A floor-standing electrical cabinet needs its top and two sides. Flat plates, cut to suit your outline, will close the front, back and bottom.

Datum: floor and cabinet centre. The bottom plate lies 80 mm up. Inside hangs a mounting plate, 720 wide and with its top at 1110 mm, with devices up to 180 mm deep. Its face is 221 mm behind the centre. Two rails welded between your sides carry it, at 260 and 1085 mm; plate and devices weigh about 40 kg. The front has a door opening 750 wide and 910 high, centred at 670 mm, and needs a rim of at least 60 mm for hinges and seal.

The mains cable enters the right side, seen from the front, through an M40 gland, 160 mm up and 100 mm in front of centre. Dust must stay out. 200 a year.

Top and sides in one piece leave no seam above the electrics. A strip of 2 mm DC01, 650 mm wide, is laser-cut and bent into an upside-down U. Flat, it is 3057 mm long: two sides of 1040 mm, 760 mm of top and 217 mm in the two corners. That is 57 mm too long for a 3 m sheet, so it takes sheet cut to length from the coil and a laser with a 4 m bed.

It is 900 mm wide outside. That gives the 750 mm door opening a rim of 75 mm and leaves 88 mm each side of the mounting plate for wires. The top stands at 1190 mm, 78 mm above the plate inside and 65 mm above the door opening. The 650 mm of depth leaves ample room in front of the devices for cables and for a fan in the door.

The upper corners have a 70 mm outer radius. It leaves no sharp corner at elbow height, and the end plates can follow it. The rails bring about 200 N to each side, almost all of it downward in the plane of the sheet, where 2 mm is ample. One hole, 40.5 mm, takes the gland.

The model, in build123d:

```python
"""Cabinet shell."""

import math
from itertools import product as combinations
from build123d import *

Y = Vector(0, 1, 0)
Z = Vector(0, 0, 1)
CUT, STANDING = Mode.SUBTRACT, (Align.CENTER, Align.CENTER, Align.MIN)


def at(x=0, y=0, z=0, up=Z, along=None):
    return Plane((x, y, z), x_dir=along, z_dir=up).location


def both(size, middle=0):
    return [middle + size, middle - size]


def grid(xs, ys, zs):
    return [Vector(p) for p in combinations(*[v if isinstance(v, (list, tuple)) else [v] for v in (xs, ys, zs)])]


CABINET_HALF = 325
CABINET_END = 450
CABINET_LOW = 80
CABINET_TOP = 1190
CABINET_R = 70
CABINET_T = 2


def outline(corners):
    """A face through corners (x, y) or (x, y, radius)."""
    points = [tuple(c[:2]) for c in corners]
    if sum(a[0] * b[1] - a[1] * b[0] for a, b in zip(points, points[1:] + points[:1])) < 0:
        points.reverse()
    with BuildSketch(mode=Mode.PRIVATE) as face:
        Polygon(*points, align=None)
        for radius in sorted({c[2] for c in corners if len(c) > 2}):
            spots = [c[:2] for c in corners if c[2:] == (radius,)]
            fillet([v for v in face.vertices() if any(math.dist((v.X, v.Y), p) < 1e-4 for p in spots)], radius)
    return face.sketch


def slab(corners, span, plane=Plane.XY, mode=Mode.ADD):
    """Extrudes an outline between two heights over a plane."""
    extrude(plane.offset(min(span)) * outline(corners), amount=abs(span[1] - span[0]), dir=plane.z_dir, mode=mode)


def along(corners, xs, mode=Mode.ADD):
    """Extrudes an outline in y and z between two values of x."""
    slab(corners, xs, Plane.YZ, mode)


def folded(path, t, radius=None):
    """The section of a bent sheet that lies left of path; radius is the inner one."""
    radius, points = radius or t, [Vector(p) for p in path]
    lefts = [Z.cross(b - a).normalized() for a, b in zip(points, points[1:])]
    near, far = [], []
    for p, a, b in zip(points, lefts[:1] + lefts, lefts + lefts[-1:]):
        q, turn = p + (a + b) * (t / (1 + a.dot(b))), a.cross(b).Z
        radii = [(), ()] if abs(turn) < 1e-9 else [(radius + t,), (radius,)][:: 1 if turn > 0 else -1]
        near.append((p.X, p.Y, *radii[0]))
        far.append((q.X, q.Y, *radii[1]))
    return near + far[::-1]


def rods(points, way, d, length, mode=Mode.ADD):
    with Locations(*[at(*p, up=way) for p in points]):
        Cylinder(d / 2, length, align=STANDING, mode=mode)


def holes(points, way, d, depth):
    rods(points, way, d, depth, CUT)


y, top = CABINET_END - CABINET_T, CABINET_TOP - CABINET_T
with BuildPart() as shell:
    along(folded([(-y, CABINET_LOW), (-y, top), (y, top), (y, CABINET_LOW)], CABINET_T, CABINET_R - CABINET_T), both(CABINET_HALF))
    holes(grid(100, y, 160), Y, 40.5, CABINET_T)  # mains gland

result = shell.part
```
